Inside a rod's head, a valve must stay shut after one landing of the lifter and be held open after the next. The valve hangs on a 25.6 mm plunger with a cross pin, 5 mm thick and 36 mm long. This part rises with the rod and catches the pin from below. It sits in a bore of 40.3 mm, flush with the head's underside, which is the datum. With the valve shut, the pin's centre is 9 mm above the datum. Teeth overhead turn the pin 22.5° at each landing, anticlockwise seen from above; this part must turn it 22.5° further the same way. Two M6 set screws in the head hold this part, opposite each other and 7 mm above the datum, each midway between two seats of the teeth overhead. To open, it lifts the valve by at least 7 mm, against up to 25 N. It indexes 50,000 times a year, and 40 are made.

Each landing moves the pin on by 45°, so the sleeve has eight notches, deep and shallow by turns. The pin crosses the whole bore, and opposite notches are alike.

A shallow notch has a round seat of 3.2 mm radius, which holds the pin's centre at 17.3 mm. That lifts the valve 8.3 mm. A deep slot, 6.4 mm wide, goes down to 5 mm. There the pin hangs free by 1.5 mm, and the valve rests on its own seat. Each notch has one steep flank and one 40° ramp, which turns the pin the right way.

The ring is 40 mm outside, 26 mm inside and 23.6 mm high at the tips of its teeth. Two drilled dimples, under opposite shallow notches where the wall is whole, take set screws that carry it. It is turned and milled from 16MnCr5, then case hardened to 58 HRC and ground, as the ramps rub at every landing.

The part in CadQuery (millimetres):

```python
"""Lower sleeve. Every second notch is a deep slot that leaves the valve shut."""

from math import cos, radians, sin, tan
import cadquery as cq

DRILL_POINT = 0.3  # a drill's point, over its diameter
SLEEVE_D, SLEEVE_BORE, NOTCHES, NOTCH_R, RAMP = 40, 26, 8, 3.2, 40
SHALLOW_Z = 18
DEEP_FLOOR = 5
DEEP_R = 1
TOOTH_H = 6
LOWER_DIMPLE_Z = 7
DIMPLE_D = 6.2
DIMPLE_H = 1.6
NOTCH_PITCH, DEEP_W = 360 / NOTCHES, 2 * NOTCH_R
LOWER_SLEEVE_H = SHALLOW_Z + TOOTH_H

LOWER_DIMPLES = (NOTCH_PITCH, NOTCH_PITCH + 180)


def turned(body, angle):
    return body.rotate((0, 0, 0), (0, 0, 1), angle)


def notch(z):
    """One tooth gap seen from the axis: a round seat at the height z, a steep flank and a ramp."""
    ramp, rise = radians(RAMP), TOOTH_H + 1
    foot = (-NOTCH_R * sin(ramp), -NOTCH_R * cos(ramp))
    top = (foot[0] - (rise - foot[1]) / tan(ramp), rise)
    return (
        cq.Workplane("YZ", origin=(0, 0, z))
        .moveTo(NOTCH_R, 0)
        .lineTo(NOTCH_R, rise)
        .lineTo(*top)
        .lineTo(*foot)
        .threePointArc((0, -NOTCH_R), (NOTCH_R, 0))
        .close()
        .extrude(SLEEVE_D)
    )


def dimple(z):
    """Drilled seat for the tip of a set screw."""
    outside, shoulder = SLEEVE_D / 2, SLEEVE_D / 2 - DIMPLE_H
    return (
        cq.Workplane("XZ", origin=(0, 0, z))
        .polyline([
            (outside, 0),
            (outside, DIMPLE_D / 2),
            (shoulder, DIMPLE_D / 2),
            (shoulder - DRILL_POINT * DIMPLE_D, 0),
        ])
        .close()
        .revolve(360, (0, 0), (1, 0))
    )


sleeve = cq.Workplane("XY").circle(SLEEVE_D / 2).circle(SLEEVE_BORE / 2).extrude(LOWER_SLEEVE_H)

gap = notch(SHALLOW_Z)
for k in range(NOTCHES):
    sleeve = sleeve.cut(turned(gap, k * NOTCH_PITCH))

deep_slot = (
    cq.Workplane("XY")
    .box(2 * SLEEVE_D, DEEP_W, LOWER_SLEEVE_H, centered=(True, True, False))
    .edges("|X")
    .fillet(DEEP_R)
    .translate((0, 0, DEEP_FLOOR))
)
for k in range(NOTCHES // 4):
    sleeve = sleeve.cut(turned(deep_slot, 2 * k * NOTCH_PITCH))

seat = dimple(LOWER_DIMPLE_Z)
for angle in LOWER_DIMPLES:
    sleeve = sleeve.cut(turned(seat, angle))

result = sleeve
```
